Between a spindle and a 500 mm chuck, this part passes on 2,800 N m and the moment of 29.4 kN hanging 290 mm ahead of the spindle's face, which is the datum. The spindle offers an 80 mm nose 20 mm long, nine M16 threads on 150 mm, every 30 degrees but 0, 120 and 240, and a 16 mm dowel standing out 15 mm at 0 on that circle; the chuck has a 420 mm recess 5 mm deep, six M16 threads on 458 mm, every 60 degrees from 30, jaws at 0, 120 and 240, a 200 mm bore that gives the only access to the spindle's screws, and a back that may lie up to 30 mm from the datum. A fixed wall stands 20 mm behind the datum and a 290 mm flange 4 mm behind, where fingers could be caught, the maker's lathe swings 450 mm, and the yearly need is 25.

At 494 mm the disc exceeds the lathe, so it is flame-cut from C45, milled and ground. The bore, the chuck's seat and the dowel's slot are cut in one set-up, which keeps chuck and spindle in line. Two circles of 6.6 mm holes hold it on the mill's table in turn.

The moment is 8.5 kN m, which pulls the worst of the nine screws with 2 × 8.5/(9 × 0.075) = 25 kN, far below an M16's preload.

The plate is 25 mm thick, plus a 4.5 mm spigot. The spigot stays 0.5 mm off the recess's floor, so the chuck seats on its rim.

The dowel runs in a slot 20 mm long radially. The nose alone centres the plate, and the two do not fight. The chuck's screws have low heads sunk 9.5 mm, so no screw head sweeps past the wall.

CAD program (CadQuery, mm):

```python
"""Adapter plate."""

from math import cos, dist, radians, sin
import cadquery as cq

COLLAR_Y = -20
NOSE_D = 80
NOSE_PCD = 150
NOSE_DOWEL = 16
NOSE_SCREWS = [a for a in range(0, 360, 30) if a % 120]  # between the jaws
DOWEL_SLOT = (NOSE_DOWEL + 4, NOSE_DOWEL + 0.05)  # radial, so that the nose alone centres the adapter
CHUCK_Y = -160
CHUCK_T = 115
RECESS_D = 420
CHUCK_PCD = 458
CHUCK_BOLT_ANGLES = range(30, 360, 60)
ADAPTER_D, ADAPTER_SPIGOT, ADAPTER_FIT = 494, 4.5, RECESS_D - 0.15  # 0.15 mm of play in the chuck's recess, a little looser than f7
ADAPTER_T, ADAPTER_SINK, ADAPTER_SPOT = COLLAR_Y - CHUCK_Y - CHUCK_T, 9.5, 2
ADAPTER_CLAMPS = [(260, 6), (390, 4)]  # two circles of holes that hold it on the mill's table in turn
CLEAR = {3: 3.4, 4: 4.5, 6: 6.6, 8: 9, 10: 11, 12: 13.5, 16: 17.5}
COUNTERBORE = {10: 18, 12: 20, 16: 26}


def polar(r, angle):
    return r * cos(radians(angle)), r * sin(radians(angle))


def ring(diameter, angles):
    return [polar(diameter / 2, a) for a in angles]


def chamfered(corners):
    """The outline through corners (r, z); a third number chamfers that corner."""
    points = []
    for before, corner, after in zip([corners[-1], *corners], corners, [*corners[1:], corners[0]]):
        if len(corner) == 2:
            points.append(corner)
            continue
        for other in (before, after):
            share = corner[2] / dist(corner[:2], other[:2])
            points.append((corner[0] + (other[0] - corner[0]) * share, corner[1] + (other[1] - corner[1]) * share))
    return points


ADAPTER_FACE = ADAPTER_T + ADAPTER_SPIGOT
ADAPTER = [
    (NOSE_D / 2, 0, 1), (ADAPTER_D / 2, 0, 1), (ADAPTER_D / 2, ADAPTER_T, 1), (ADAPTER_FIT / 2, ADAPTER_T),
    (ADAPTER_FIT / 2, ADAPTER_FACE, 0.5), (NOSE_D / 2, ADAPTER_FACE, 1),
]

top = cq.Workplane("XY", origin=(0, 0, ADAPTER_FACE))
below = cq.Workplane(cq.Plane(origin=(0, 0, 0), xDir=(1, 0, 0), normal=(0, 0, -1)))

dowel_slot = cq.Workplane("XY").center(NOSE_PCD / 2, 0).slot2D(*DOWEL_SLOT).extrude(ADAPTER_FACE)
slot_mouth = cq.selectors.BoxSelector(
    (NOSE_PCD / 2 - NOSE_DOWEL, -NOSE_DOWEL, -1), (NOSE_PCD / 2 + NOSE_DOWEL, NOSE_DOWEL, 1), boundingbox=True
)

plate = (
    cq.Workplane("XZ")
    .polyline(chamfered(ADAPTER))
    .close()
    .revolve(360, (0, 0, 0), (0, 1, 0))
    .cut(dowel_slot)
    .faces("<Z")
    .edges(slot_mouth)
    .chamfer(1)
)
plate = (
    plate.copyWorkplane(top)
    .pushPoints(ring(NOSE_PCD, NOSE_SCREWS))
    .cboreHole(CLEAR[16], COUNTERBORE[16], ADAPTER_SPOT)
)
plate = (  # no head stands out to catch a finger at the wall
    plate.copyWorkplane(below)
    .pushPoints(ring(CHUCK_PCD, CHUCK_BOLT_ANGLES))
    .cboreHole(CLEAR[16], COUNTERBORE[16], ADAPTER_SINK)
)
for d, count in ADAPTER_CLAMPS:
    plate = plate.copyWorkplane(top).polarArray(d / 2, 0, 360, count).hole(CLEAR[6])

result = plate
```
